- Carrying handle on top of a bench unit of up to 13 kg. There are two on each unit, near its front and rear edges, so 2,000 a year.
- Each must bear the whole weight alone, 130 N, since people do lift with one hand.
- Datum: the cover's top face. M5 x 12 screws come up from inside, 100 mm apart, through 5 mm of metal.
- A bare or gloved hand must close round it, with four fingers under it.
- Room: 75 mm above the cover. An air grille begins about 50 mm from the line of the screws.
- Dry workshop, handled daily with dirty hands.

A single 8 mm rod, bent twice, makes grip and feet in one. It is stainless steel 304, polished, so there is no coating for hands to wear off.

The legs are 120 mm apart and the bar's middle line is 45 mm above the cover. That leaves 41 mm under it for the fingers and 112 mm between the legs. The top is at 49 mm, well inside the 75 mm allowed.

A large gloved hand sets both sizes. Four large fingers are about 85 mm wide and 22 mm thick, and gloves 1.5 mm thick make that 97 mm and 25 mm. Legs 100 mm apart, to suit the screws in the brief, would leave 92 mm between them, 5 mm too little. A middle line 30 mm above the cover would leave 26 mm under the bar, with only 1 mm to spare. The screw holes in the metal below must therefore move from 100 to 120 mm apart, which is asked of that metal's designer.

With 130 N at mid-span and the ends taken as free to turn, the rod sees 130 x 120 / 4 / 50.3 mm³ = 78 MPa. Stainless steel 304 yields at about 200.

Each end is drilled 14 mm deep and tapped M5 for 10 mm. The screws reach 7 mm in, so they tighten before they run out of thread. The bends have a 12 mm radius on the middle line, which leaves 33 mm of straight leg. The drilling therefore ends 19 mm short of the bend and stays central in the rod.

The model, in OpenSCAD:

```openscad
// Bar handle.

$fn = 96;

TAP_DRILL_5 = 4.2;
BAR_D = 8;
BAR_SPAN = 120;
BAR_RISE = 45;
BAR_BEND = 12;
BAR_THREAD_D = 5;
BAR_THREAD_L = 10;
BAR_DRILL_L = 14;
eps = 0.01;

// One leg with its round bend, on the +x side.
module leg() {
    translate([BAR_SPAN / 2, 0, 0])
        cylinder(d = BAR_D, h = BAR_RISE - BAR_BEND + eps);
    translate([BAR_SPAN / 2 - BAR_BEND, 0, BAR_RISE - BAR_BEND])
        rotate([90, 0, 0])
            rotate_extrude(angle = 90)
                translate([BAR_BEND, 0])
                    circle(d = BAR_D);
}

module grip() {
    length = BAR_SPAN - 2 * BAR_BEND + 2 * eps;
    translate([-length / 2, 0, BAR_RISE])
        rotate([0, 90, 0])
            cylinder(d = BAR_D, h = length);
}

// Round hole from the foot of a leg up to z1.
module hole(d, z1) {
    translate([BAR_SPAN / 2, 0, -eps])
        cylinder(d = d, h = z1 + eps);
}

difference() {
    union() {
        grip();
        for (turn = [0, 180])
            rotate(turn) leg();
    }
    for (turn = [0, 180])
        rotate(turn) {
            hole(TAP_DRILL_5, BAR_DRILL_L);
            hole(BAR_THREAD_D, BAR_THREAD_L);
        }
}
```
